A push-and-turn dial on a child's prosthesis must not come off its post. Please design the small retainer that keeps it there.

Take the underside of the post's roof as datum, with the knob's side positive. The roof is of printed nylon, like the whole post, is 1.2 mm thick and has a Ø4.4 hole; below it the post is hollow, Ø5.9. The dial's spool has a flat web whose near face stands at +3.3 mm when the dial is at rest. A 2.2 mm tapping screw with a 4.2 mm head comes from below, through your part and the web, into the knob, and makes them one. They turn together and are pushed 1.8 mm toward the roof. A spring lifts the dial with 4 to 6 N, and your part takes that at rest. Sweat gets in. 200 a year.

The retainer has to be tight against the spool's web and yet free in the roof, so it is a headed bush. Its stem spans the 3.3 mm from the roof's underside to the web, and the screw clamps it there without pinching the roof. Pushed in by 1.8 mm, the web still clears the 1.2 mm roof by 0.3 mm.

The stem is Ø3.8 in the Ø4.4 hole. The head is Ø5.4 × 0.9 and overlaps the roof by 0.5 mm all round; 6 N on that ring is less than 1 MPa. The bore of 2.4 mm passes the screw and leaves a full face under its head.

A wall of 0.7 mm that turns against nylon in sweat calls for metal. Stainless 303 cuts cleanly, and the whole part, 4.2 mm long, is turned and drilled in one chucking.

The model, in build123d:

```python
"""Dial collar. Z points to the knob; z = 0 is the head's free face, and the roof's underside lies at z = 0.9.

SPOOL_WEB and the heights worked out from it count from the middle of the arm, where the roof's underside is at 37.7.
"""

from build123d import *

DIAL_PUSH = 1.8
SPOOL_WEB = 41
DIAL_POST_ROOF = 1.2
COLLAR_D = 5.4
COLLAR = 0.9
COLLAR_STEM_D = 3.8
COLLAR_BORE_D = 2.4
LEAD = 0.3  # length of the chamfer on the stem's end, which is 0.15 deep
PLAY = 0.3  # room at a printed face, more than its tolerance of 0.25


def turned(profile):
    """A solid of revolution about Z, from (radius, z) corners."""
    with BuildPart() as part:
        with BuildSketch(Plane.XZ):
            Polygon(*profile, align=None)
        revolve(axis=Axis.Z)
    return part.part


DIAL_POST_TOP = SPOOL_WEB - DIAL_PUSH - PLAY
COLLAR_BACK = DIAL_POST_TOP - DIAL_POST_ROOF - COLLAR

inside, stem, end = COLLAR_BORE_D / 2, COLLAR_STEM_D / 2, SPOOL_WEB - COLLAR_BACK

result = turned([(inside, 0), (COLLAR_D / 2, 0), (COLLAR_D / 2, COLLAR), (stem, COLLAR), (stem, end - LEAD), (stem - 0.15, end), (inside, end)])
```
